We need the seat under the lift cylinder of a driverless stacker, 200 a year. All positions count from the cylinder's axis, forward being toward the forks.

- The cylinder pushes down with up to 31.4 kN. Its foot has a spigot 24 mm across and 12 deep, and two M8 screws 44 to each side. Its tube is 60 across.
- Directly below stands an upright plate 15.9 thick, centred on the axis and 312 wide at its top.
- A wall's front face is 80 behind. At the seat's level the wall is open to 150 on each side, for the drive unit. The seat must tie that wall to the upright plate.
- The drive unit's round nose, radius 118, slides in at the same level, centred 177 behind.
- A height encoder, 66 x 90, sits centred 3 behind and 145 to the left. Its M5 screws are 112 to the left, 30 behind and 24 ahead.
- The moving carriage passes 38 ahead, and 212 to each side.

Indoors, dry.

The thrust should go straight down into the upright plate, so the seat only has to spread it. Even without spreading, the tube's rim bears on 15.9 x 35.5 = 564 mm² of that plate, which is 56 MPa at 31.4 kN. S355 takes that easily.

I use one flat plate of 19 mm, plasma-cut, then drilled and tapped. The thickness swallows the 12 mm spigot and gives the M8 screws full thread. The spigot's hole is 24.5 mm, so the cylinder drops in.

The plate is 390 mm wide and reaches from the wall to 30 mm ahead of the axis, flush with the tube. That leaves 8 mm to the carriage in front and 17 mm at each side. Beside the wall's opening, 45 mm of the plate's rear edge meets the wall on each side, and is welded there; its underside is welded to the upright plate. A hollow of 120 mm radius in the rear edge lets the drive's nose in with 2 mm to spare. About 45 mm of plate remains between the hollow and the spigot's hole. The front corners are rounded to 8 mm.

The model, in CadQuery:

```python
"""Ram seat. Lies on the upright plate and ties it to the wall behind; it carries the cylinder and the height encoder.
The cylinder's axis stands at x = 332, y = 0; x runs forward, y to the left, and the underside lies on z = 0."""

import cadquery as cq

T19 = 19.05
SIDES = (-1, 1)
OUTER_X = 252
RAM_X = 332
RAM_TUBE = 60
RAM_SCREW_Y = 44
RAM_SPIGOT = 24
SEAT_FRONT = RAM_X + RAM_TUBE / 2
REEL_X = 329
REEL_Y = 145
REEL_SCREWS = [(-27, -33), (27, -33)]
STEER_X = 155
FRAME_Y = 195
DRIVE_NOSE = 118
DRIVE_PLAY = 2

seat = (
    cq.Workplane("XY", origin=(OUTER_X, 0, 0))
    .box(SEAT_FRONT - OUTER_X, 2 * FRAME_Y, T19, centered=(False, True, False))
    .edges("|Z and >X")
    .fillet(8)
    .faces(">Z")
    .workplane(origin=(0, 0, 0))
    .pushPoints([(STEER_X, 0)])
    .hole(2 * (DRIVE_NOSE + DRIVE_PLAY))
    .pushPoints([(RAM_X, 0)])
    .hole(RAM_SPIGOT + 0.5)
    .pushPoints([(RAM_X, s * RAM_SCREW_Y) for s in SIDES])
    .hole(8)
    .pushPoints([(REEL_X + x, REEL_Y + y) for x, y in REEL_SCREWS])
    .hole(5)
)

result = seat
```
